Until release, a single M6 bolt from below holds our 5 kg rover to its lander. Please design the part in the rover's floor that this bolt screws into; we build four rovers a year.

The aluminium floor is 8 mm thick and solid within 21 mm of the bolt's axis, and can be bored to suit. Batteries stand on its upper face from 8.5 mm either side of the axis. The lander's deck lies 2.5 mm below the floor's underside. The bolt draws the floor down by 0.5 mm before this part meets the deck, and the floor then pulls back with 2.2 kN.

The bolt's end must find the thread easily. After release the opening faces the ground, and no soil may get into the rover. The lander side can be very cold, so this part should conduct little heat.

The bolt pulls downward, so the socket hangs in the floor by a flange on the inside, and its screws carry none of the pull. The flange is 34 mm across on a 14 mm body: 2.2 kN over the 690 mm² left beside holes and chamfer presses the aluminium with only 3.2 MPa. It is 3 mm thick and sunk flush, because the batteries stand over it. Four countersunk M3 screws keep it from turning.

Titanium grade 2 conducts about a tenth as much heat as the aluminium round it and gives a stronger thread than soft aluminium. But bare titanium galls under load, above all in vacuum: the bolt could seize and hold the rover on its lander. So the thread gets a bonded dry film of molybdenum disulphide, about 0.01 mm thick. On the sloping flanks this takes 0.04 mm off the pitch diameter, while a standard M6 fit may leave only 0.026 mm of play. The thread is therefore cut 0.04 mm larger, and gauged as a normal M6 after coating. The part is round and is turned from bar.

The M6 thread is 14 mm deep and blind, with 3 mm of metal closing its top, so soil can't pass. A 1 mm chamfer leads the bolt in. Above the floor the body is 14 mm across, which passes between the batteries. Below, it stands 2 mm out and leaves the 0.5 mm gap to the deck.

CAD program (CadQuery, mm):

```python
"""Release socket."""

import cadquery as cq

FLOOR = 8
SOCKET_D, SOCKET_FLANGE, SOCKET_T, SOCKET_Z = 14, 34, 3, (-2, 18)  # takes the lander's M6 release bolt
SOCKET_THREAD, SOCKET_LEAD = 14, 1  # the thread is blind, so that no soil gets in; cut 0.04 larger for its dry film of molybdenum disulphide
SOCKET_SCREWS = [(12.5, 0), (0, 12.5), (-12.5, 0), (0, -12.5)]
PITCH = {2: 0.4, 3: 0.5, 4: 0.7, 6: 1}
CLEAR = {2: 2.4, 3: 3.4, 4: 4.5}
SINK_D = 6.72
BREAK = 0.3  # lead-in chamfers

spigot = (
    cq.Workplane("XY", origin=(0, 0, SOCKET_Z[0]))
    .circle((SOCKET_D - 0.04) / 2)
    .extrude(FLOOR - SOCKET_T - SOCKET_Z[0])
    .faces("<Z")
    .chamfer(BREAK)
)
flange = (
    cq.Workplane("XY", origin=(0, 0, FLOOR - SOCKET_T))
    .circle(SOCKET_FLANGE / 2)
    .extrude(SOCKET_T)
    .faces("<Z or >Z")
    .chamfer(BREAK)
)
stem = (
    cq.Workplane("XY", origin=(0, 0, FLOOR))
    .circle(SOCKET_D / 2)
    .extrude(SOCKET_Z[1] - FLOOR)
    .faces(">Z")
    .chamfer(BREAK)
)
socket = spigot.union(flange).union(stem)

# A thread, and its drill hole three pitches deeper.
socket = (
    socket.faces("<Z")
    .workplane(origin=(0, 0, SOCKET_Z[0]))
    .cskHole(6, 6 + 2 * SOCKET_LEAD, 90, depth=SOCKET_THREAD)
    .faces("<Z")
    .workplane(origin=(0, 0, SOCKET_Z[0]))
    .hole(6 - PITCH[6], SOCKET_THREAD + 3 * PITCH[6])
)

socket = (
    socket.copyWorkplane(cq.Workplane("XY", origin=(0, 0, FLOOR)))
    .pushPoints(SOCKET_SCREWS)
    .cskHole(CLEAR[3], SINK_D, 90, depth=SOCKET_T)
)

result = socket
```
